- A folding handle that pulls a lid off a drone's top cover, against two ball studs. A gloved hand pulls with up to 50 N.
- Datum: middle of the pivot axis; x along the axis, y toward the grip, z up.
- The lid's pocket has its floor at z −2.2 and the lid's top near z 3. An island 75.4 wide fills the middle from y −3 to 81; the pocket's far wall is at y 107. The sides are open; stay within x ±60.
- A finger hollow, 12 deep and 44 to 62 across, lies under y 94.
- Two 2 mm spring pins, 24 long, join handle and island at x ±33 to ±57.
- It lies below the lid's top in flight, and swings up at least 90° to a stop on the pocket's front edge.
- Outdoors in sun and spray; 1,000 a year.

The pocket asks for a flat bail: two arms beside the island and a grip bar across its end. ASA stands sunlight, and 1,000 a year justify a small injection mould.

The bail is 4.4 mm thick, so its top stays below the lid's. The bar is 24 mm deep, from y 82 to 106, which leaves a millimetre to the pocket at either side. When the handle is raised, the pull runs along the arms and bends the bar across that depth, its stiff way.

It is cored from below, leaving a 1.6 mm top skin. The first 6 mm by the pivot stay solid for the pins. There each arm ends in a 4.4 mm round, so it turns freely on the pocket floor. At about 110° the arms' upper faces meet the pocket's front edge and stop. The outer top edges are bevelled by 4 mm. The pin holes are drilled in a jig. Without draft the upright walls would drag in the mould, so they have 1°, outside and in the core, narrowing upward. Over 4.4 mm that shifts a face by less than 0.1 mm.

CAD program (CadQuery, mm):

```python
"""Handle. A bail that lies flush in the lid and pulls it off the cover with its studs; the aircraft is carried by its side arms. The origin is on the pivot."""

import math

import cadquery as cq

HANDLE_T = 4.4
HANDLE_IN, HANDLE_OUT, HANDLE_BEVEL = 38, 57, 4
HANDLE_WALL, HANDLE_EYE = 1.6, 6  # cored from below, but for the length round its pins
HANDLE_REAR, HANDLE_GRIP, HANDLE_PIVOT = -78, -102, -184
HANDLE_PIN = 2
HANDLE_DRAFT = 1  # degrees; every upright wall narrows upward, to leave the mould


def bail(inset=0.0, front=0.0):
    """The plan of a handle."""
    rear, grip, inner, outer = HANDLE_REAR - HANDLE_PIVOT - inset, HANDLE_GRIP - HANDLE_PIVOT + inset, HANDLE_IN + inset, HANDLE_OUT - (inset and HANDLE_BEVEL + 0.5)
    points = [(outer, front), (outer, rear), (-outer, rear), (-outer, front), (-inner, front), (-inner, grip), (inner, grip), (inner, front)]
    return cq.Sketch().polygon([*points, points[0]]).vertices(">Y").fillet(8 - 2 * inset)


drilled = True

r = HANDLE_T / 2
body = (
    cq.Workplane("XY", origin=(0, 0, -r - 0.1))
    .placeSketch(bail(front=-HANDLE_T))
    .extrude(HANDLE_T + 0.2, taper=HANDLE_DRAFT)
)
hollow = (
    cq.Workplane("XY", origin=(0, 0, -r))
    .placeSketch(bail(HANDLE_WALL, HANDLE_EYE))
    .extrude(HANDLE_T - HANDLE_WALL, taper=HANDLE_DRAFT)
)

# the step by the pivot has draft too
step = r * math.tan(math.radians(HANDLE_DRAFT))
behind_eye = (
    cq.Workplane("YZ")
    .polyline([(HANDLE_EYE + step, -r), (-HANDLE_PIVOT, -r), (-HANDLE_PIVOT, r), (HANDLE_EYE - step, r)])
    .close()
    .extrude(2 * HANDLE_OUT, both=True)
)
bevels = (
    cq.Workplane("XZ")
    .polyline([(HANDLE_OUT, 0), (HANDLE_OUT, r), (HANDLE_OUT - HANDLE_BEVEL, r)])
    .close()
    .extrude(HANDLE_PIVOT)
    .intersect(behind_eye)
    .mirror("YZ", union=True)
)

# A slab with a round front edge, cut to the drafted plan, so that the arms' round ends have draft as well
handle = (
    cq.Workplane("YZ")
    .moveTo(0, -r)
    .lineTo(-HANDLE_PIVOT, -r)
    .lineTo(-HANDLE_PIVOT, r)
    .lineTo(0, r)
    .threePointArc((-r, 0), (0, -r))
    .close()
    .extrude(2 * HANDLE_OUT, both=True)
    .intersect(body)
    .cut(hollow)
    .cut(bevels)
)
if drilled:
    handle = handle.cut(cq.Workplane("YZ").circle(HANDLE_PIN / 2).extrude(HANDLE_OUT, both=True))

result = handle
```
